Between each axle of a sewer crawler and its wheel sits a piece that moves the wheel outward and drives it. 1,200 are needed a year. All distances run outward from the axle's end face.

- Axle end: 24.95 mm across, M6 thread in the centre, two holes 3.2 mm wide and 4 mm deep on an 8 mm radius.
- Wheel hub: face at 19.5 mm, with a spigot 40.95 mm across and 3 mm long. Its three M4 screws stand on a 24.5 mm radius. One M6 screw through the hub's centre clamps everything to the axle.
- Fixed hull: 54 mm across up to −7 mm, 48 up to −4, 42 up to −2.3.
- A V-ring for a 30 mm shaft, 5.5 mm wide when fitted, turns with the wheel and wipes the face at −2.3. It needs shelter from grit.
- Torque 9 N m; 250 N across the tyre, up to 42 mm out.
- More weight is welcome.

Added weight improves grip, and brass turns fast from bar, which counts at 1,200 a year.

The piece is 57 mm across and 25.5 mm long. A 4 mm web divides it: the hub's spigot centres in a 41 mm bore on one side, and a 30 mm boss stands on the other. The boss fits over the axle's end with a 25 mm bore, 1.8 mm deep, and carries the V-ring. Round it, a skirt of 51 mm bore reaches over the hull's 48 mm step with 1.5 mm of play, so grit has no straight way to the ring's lip.

Two 3 mm pins pressed into the boss take the torque without relying on friction: 9000/16 = 563 N each, or 80 MPa in shear. The side load needs at least 250 × 42/12.5 = 840 N of clamping, which an M6 gives easily. The rim beside the 41 mm bore is 8 mm wide, so the M4 threads sit in its middle.

The model, in build123d:

```python
"""Wheel spacer. z runs outward from the crawler's middle plane, so the axle's end face, the brief's zero, lies at z = 62.5."""

import math
from build123d import *

PITCH = {2: 0.4, 2.5: 0.45, 3: 0.5, 4: 0.7, 5: 0.8, 6: 1, 9.7: 0.907}  # ISO coarse; 9.7 is the 1/8 inch pipe thread
CLEAR = {2: 2.4, 2.5: 2.9, 3: 3.4, 4: 4.5, 6: 6.6}  # ISO 273 medium
CORE = {2: 1.6, 2.5: 2.05, 3: 2.5, 4: 3.3, 5: 4.2, 6: 5, 9.7: 8.8}  # tap drills
PRESS = 0.02
LEAD = 0.3  # lead-in chamfers
AXLE_SEAL = (25, 32, 4)
SEAL_X = (56.2, 60.2)
AXLE_END = 62.5
DRIVE_PIN = (3, 8)
DRIVE_PIN_R = 8
SPACER_D, SPACER_X, SPACER_BORE, SPACER_WEB = 57, (56.5, 82), 41, 70
SPACER_SKIRT = (51, 66)  # bore and floor of the recess that shields the V-ring
SPACER_BOSS_D, SPACER_BOSS_X = 30, SEAL_X[1] + 0.5  # the boss in that recess, which sits on the axle's end and carries the V-ring
HUB_SCREW_R = 24.5
Z = Vector(0, 0, 1)


def at(point, way):
    """The place at a point whose z runs along way."""
    return Plane(origin=point, z_dir=way).location


def facing(way, points):
    return Locations(*[at(point, way) for point in points])


def polar(radius, degrees):
    return radius * math.cos(math.radians(degrees)), radius * math.sin(math.radians(degrees))


def spun(points):
    return Solid.revolve(Face(Wire.make_polygon([(r, 0, z) for r, z in points])), 360, Axis.Z)


class Turned(BasePartObject):
    """A stepped round along z from start: (diameter, end) for each step outside and in the bore. Edges that face an end are chamfered."""

    def __init__(self, start, *steps, bore=(), edge=LEAD, mode=Mode.ADD):
        outside, inside, z = [], [], start
        for k, (d, end) in enumerate(steps):
            low, high = max([0, *(s[0] for s in steps[:k])]), max([0, *(s[0] for s in steps[k + 1:])])
            a, b = (edge * (d - other > 4 * edge and end - z > 2 * edge) for other in (low, high))
            outside += [(d / 2 - a, z), (d / 2, z + a), (d / 2, end - b), (d / 2 - b, end)]
            z = end
        z = start
        for k, (d, end) in enumerate(bore or [(0, steps[-1][1])]):
            a, b = edge * (d > 0 and k == 0), edge * (d > 0 and k == len(bore) - 1)
            inside += [(d / 2 + a, z), (d / 2, z + a), (d / 2, end - b), (d / 2 + b, end)]
            z = end
        super().__init__(spun(dict.fromkeys(outside + inside[::-1])), mode=mode)


class Drilled(BasePartObject):
    """A stepped hole down from its place: (diameter, depth) for each step, with a 90 degree lead-in or countersink."""

    def __init__(self, *steps, lead=0):
        points, depth = [(0, 0), (steps[0][0] / 2 + lead, 0)], lead
        for d, end in steps:
            points += [(d / 2, -depth), (d / 2, -end)]
            depth = end
        super().__init__(spun(dict.fromkeys([*points, (0, -depth)])), mode=Mode.SUBTRACT)


class Tapped(Drilled):
    """A blind thread, drilled a little over 1.5 pitches deeper."""

    def __init__(self, d, depth):
        super().__init__((d, depth), (CORE[d], depth + round(1.5 * PITCH[d] + 0.15, 1)))


with BuildPart() as spacer:
    Turned(SPACER_X[0], (SPACER_D, SPACER_X[1]), bore=[SPACER_SKIRT, (CLEAR[6], SPACER_WEB), (SPACER_BORE, SPACER_X[1])], edge=0.5)
    Turned(SPACER_BOSS_X, (SPACER_BOSS_D, SPACER_SKIRT[1] + 1), bore=[(AXLE_SEAL[0], AXLE_END), (CLEAR[6], SPACER_SKIRT[1] + 1)])
    with facing(-Z, [(0, way * DRIVE_PIN_R, AXLE_END) for way in (-1, 1)]):
        Drilled((DRIVE_PIN[0] - PRESS, SPACER_WEB - AXLE_END), lead=LEAD)
    with facing(Z, [(*polar(HUB_SCREW_R, 120 * k), SPACER_X[1]) for k in range(3)]):
        Tapped(4, 8.5)

result = spacer.part
```
